To keep a flooded toy fish upright, something buoyant has to fill the right side of its back and displace at least 6 cm³. Coordinates start at the tail hinge at half height, x forward, z up. The body's wall is 1.6 mm thick and curves over the space; two ribs at x = 38 and 62 support it from below at z = 10.95. On the midplane runs a fin root 1.4 mm to this side. A screw boss, 4.8 mm at its tip and slightly wider at its root, crosses the space sideways at x = 56, z = 23.3. Bare water-sensing pins stand at x = 80 and reach z = 12, and must stay clear. The piece must hold itself in place while the body is closed. It soaks in pool water to 2 m; 200,000 a year.

Closed-cell foam can't flood if it's scratched, as a hollow float can, so I mould a solid block of it to the shape of the space. It runs from x = 20 to 77, which stops short of the sensing pins, and from z = 11 up to a surface 2.1 mm inside the body's skin. That leaves 0.5 mm to the wall all round. The flat inner side stands 1.6 mm off the midplane, clear of the fin's root. The volume comes to between 7 and 8 cm³.

The screw boss does the holding. A slot 4.2 mm wide, open at the top, is pushed over the 4.8 mm boss and grips it by 0.6 mm, so the float stays put when the half body is turned over. No glue is needed, because the closed body shuts it in. The sides taper 1.2° for release.

The model, in CadQuery:

```python
"""Right float."""

import math
import cadquery as cq

GAP = 0.1  # between mouldings that locate each other
BODY = [(-5, 11.8, -12.3, 4.9, 2.8), (0, 15.4, -16.5, 8.2, 2.8), (6, 18.4, -20.8, 11.5, 2.8), (14, 21.5, -25.9, 15, 2.8),
        (24, 24.7, -31.2, 18.4, 2.8), (36, 27.7, -35.5, 20.4, 2.8), (48, 29.5, -37.3, 21, 2.8), (61, 29.9, -36.3, 20.5, 2.8),
        (72, 27.6, -32.8, 19.1, 2.8), (82, 21.5, -26.8, 16.9, 2.7), (90, 13.7, -20, 14.1, 2.5), (96, 8.7, -13.5, 11.2, 2.4),
        (100, 6.2, -7.9, 8.1, 2.4), (102.3, 4.6, -3.9, 5.1, 2.3), (103.4, 3, -1, 2, 2.2)]
BACK_FULLNESS = 2.15
WIDEST = 0.47  # share of the depth, from the belly, at which the body is widest
SEAM_DRAFT = 1.5
WALL = 1.6
SNOUT_ROOM = [(95, 6.3, -11, 9, 2.4), (98, 4, -7, 6.5, 2.3), (99.8, 2.5, -3.5, 3.5, 2.2)]  # thicker behind the lips
MOUTH_CENTRE = 90  # ahead of this x, the room inside follows SNOUT_ROOM instead of BODY
FIN_SLOT_HALF = 1.5
SHELL_SCREWS = [(11, 14.8), (56, 23.3), (90, 4.5), (8, -16.6)]  # x, z
BOSS_D = 4.8
FLOAT_SPAN = (20, 77)
FLOAT_Z = 11
FLOAT_SKIN = 2.1
FLOAT_GRIP = 0.6  # its slot is this much narrower than the shell's boss


def flank(y):
    """A workplane in x and z that faces the right flank."""
    return cq.Workplane("XZ", origin=(0, y, 0))


def running(steps):
    """The running total of the steps, from 0."""
    run = [0]
    for step in steps:
        run.append(run[-1] + step)
    return run


def evenly(fine, count):
    """Points at even steps along a fine polyline."""
    run = running((b - a).Length for a, b in zip(fine, fine[1:]))
    points, i = [fine[0]], 0
    for k in range(1, count):
        s = run[-1] * k / count
        while run[i + 1] <= s:
            i += 1
        points.append(fine[i] + (fine[i + 1] - fine[i]) * ((s - run[i]) / (run[i + 1] - run[i])))
    return [*points, fine[-1]]


def quarter(x, mid, high, half, fullness, lean):
    """A quarter of the body's section, from the seam to the widest line of the right flank."""
    turns = [k * math.pi / 400 for k in range(201)]
    spread = [(math.sin(t) ** (2 / fullness), max(math.cos(t), 0) ** (2 / fullness)) for t in turns]
    return [cq.Vector(x, -half * out, mid + (high - math.copysign(lean * half * out, high)) * up) for out, up in spread]


def faired(rows, count):
    """Rows at even steps on smooth curves through the given ones."""
    run = running(math.hypot(b[0] - a[0], b[3] - a[3]) for a, b in zip(rows, rows[1:]))
    curves = [cq.Edge.makeSpline([cq.Vector(row[0], row[i], 0) for row in rows], parameters=run) for i in range(1, len(rows[0]))]
    smooth = []
    for s in spread(0, run[-1], count):
        points = [curve.positionAt(s, mode="parameter") for curve in curves]
        smooth.append((points[0].x, *(p.y for p in points)))
    return smooth


def inset(wall):
    """The body's rows, a wall further in."""
    rows = []
    for before, row, after in zip([BODY[0], *BODY], BODY, [*BODY[1:], BODY[-1]]):
        back, low, side = (wall * math.hypot(1, (after[i] - before[i]) / (after[0] - before[0])) for i in (1, 2, 3))
        rows.append((row[0], row[1] - back, row[2] + low, row[3] - side, row[4]))
    spare = WALL - wall
    rows = [r for r in rows if r[0] <= MOUTH_CENTRE] + [(x + spare, a + spare, b - spare, w + spare, n) for x, a, b, w, n in SNOUT_ROOM]
    return faired(rows, 28)


def half_body(wall):
    """What lies a wall inside the right half of the body."""
    sections, lean = [], math.tan(math.radians(SEAM_DRAFT))
    for x, back, belly, half, fullness in inset(wall):
        mid = belly + (back - belly) * WIDEST
        fine = quarter(x, mid, back - mid, half, BACK_FULLNESS, lean)[:-1] + quarter(x, mid, belly - mid, half, fullness, lean)[::-1]
        points = evenly(fine, 16)
        step = (points[1] - points[0]).Length
        ways = [cq.Vector(0, -1, -lean) * step, cq.Vector(0, 1, -lean) * step]
        sections.append(cq.Wire.assembleEdges([
            cq.Edge.makeSpline(points, tangents=ways, parameters=list(range(17)), scale=False),
            cq.Edge.makeLine(points[-1], points[0]),
        ]))
    return cq.Solid.makeLoft(sections)


def spread(a, b, count):
    return [a + (b - a) * k / (count - 1) for k in range(count)]


profile = (
    cq.Sketch()
    .push([(sum(FLOAT_SPAN) / 2, FLOAT_Z + 15)])
    .rect(FLOAT_SPAN[1] - FLOAT_SPAN[0], 30)
    .reset()
    .vertices()
    .fillet(3)
    .reset()
    .push([(SHELL_SCREWS[1][0], SHELL_SCREWS[1][1] + 10)])
    .slot(20, BOSS_D - FLOAT_GRIP, angle=90, mode="s")
    .reset()
)

result = (
    flank(-FIN_SLOT_HALF - GAP)
    .placeSketch(profile)
    .extrude(20, taper=1.2)
    .intersect(cq.Workplane(obj=half_body(FLOAT_SKIN)))
)
```
